The skids of a 27 kg spraying drone touch the ground only at their ends. Design the foot for one end.

- It goes on an aluminium tube of 20 mm outside diameter, with a 1.5 mm wall and 468 mm long. The tube's axis is to stand 17 mm above the ground.
- A joint on the skid begins 89 mm from the tube's end. It is 26.6 mm thick and 50 mm long, and must not touch the ground. It carries a leg, whose axis meets the tube's 114 mm from the end.
- A landing at 5 g on one skid puts 660 N on each foot.
- It must stay on through mud and dragging, and be replaced in the field without tools.
- Sun, wet ground, crop chemicals and daily washing.
- Yearly quantity: 800.

A foot that cushions, grips and goes on by hand is a rubber cap. EPDM stands up to sun, water and water-based sprays, and the shape is a simple compression moulding.

The axis height fixes the outside at 34 mm. The bore is 19 mm, 1 mm under the tube, so the rubber holds by its own stretch, without glue or screw. It grips over 80 mm and ends 9 mm short of the joint.

A bore of 19.6 mm would be too loose for mud and dragging. Rubber with a modulus of 4 MPa, stretched by 2%, squeezes the tube with about 110 N in all over a grip of 54 mm. With the foot's 66 N share of the weight and a wet friction of 0.2 it holds 35 N, but dragging at a ground friction of 0.7 pulls with 46 N. Even over 80 mm it would hold no more than those 46 N. With the 19 mm bore the squeeze over 80 mm is about 440 N and the hold 101 N, and a wetted foot still goes on by hand, with about 90 N.

This leaves about 7 mm of rubber under the tube. The joint is 3.7 mm above the ground, but the foot may not squash by all of that, for the skid bends too. Take 660 N at the middle of each foot, 74 mm out from the leg and 388 mm apart, and legs that don't stiffen the tube. The joint's inner end, 99 mm from the foot's middle, then sags by 660 × 74 × (3 × 388 × 99 − 3 × 99² − 74²) / (6 × 69,000 × 3,750) = 2.5 mm, which leaves the foot about 1.2 mm. The rubber gives roughly 1 mm under this load. That is why the grip is so long: over 54 mm, the foot's middle would be 87 mm out from the leg and the joint's inner end would sag by 3.5 mm. The foot would have about 0.2 mm left, and the joint could touch the ground. A press test of a whole skid, with 660 N on each foot, must confirm the hardness and show that the joint stays off the ground. The closed end is 6 mm thick, with a 3 mm radius on its edge so that it slides over ruts. A shallow ring groove marks its face.

The part in CadQuery (millimetres):

```python
"""Foot."""

import cadquery as cq

FOOT_D = 34
FOOT_BORE = 19  # 1 mm under the tube, for grip
FOOT_L = 86
FOOT_END = 6

groove = (
    cq.Workplane("XZ")
    .polyline([(11 / 2, FOOT_END), (13 / 2, FOOT_END - 1.5), (18 / 2, FOOT_END - 1.5), (20 / 2, FOOT_END)])
    .close()
    .revolve(360, (0, 0), (0, 1))
)

result = (
    cq.Workplane("XY", origin=(0, 0, FOOT_END - FOOT_L))
    .circle(FOOT_D / 2)
    .extrude(FOOT_L)
    .faces(">Z")
    .edges()
    .fillet(3)
    .faces("<Z")
    .workplane()
    .hole(FOOT_BORE, FOOT_L - FOOT_END)
    .cut(groove)
)
```
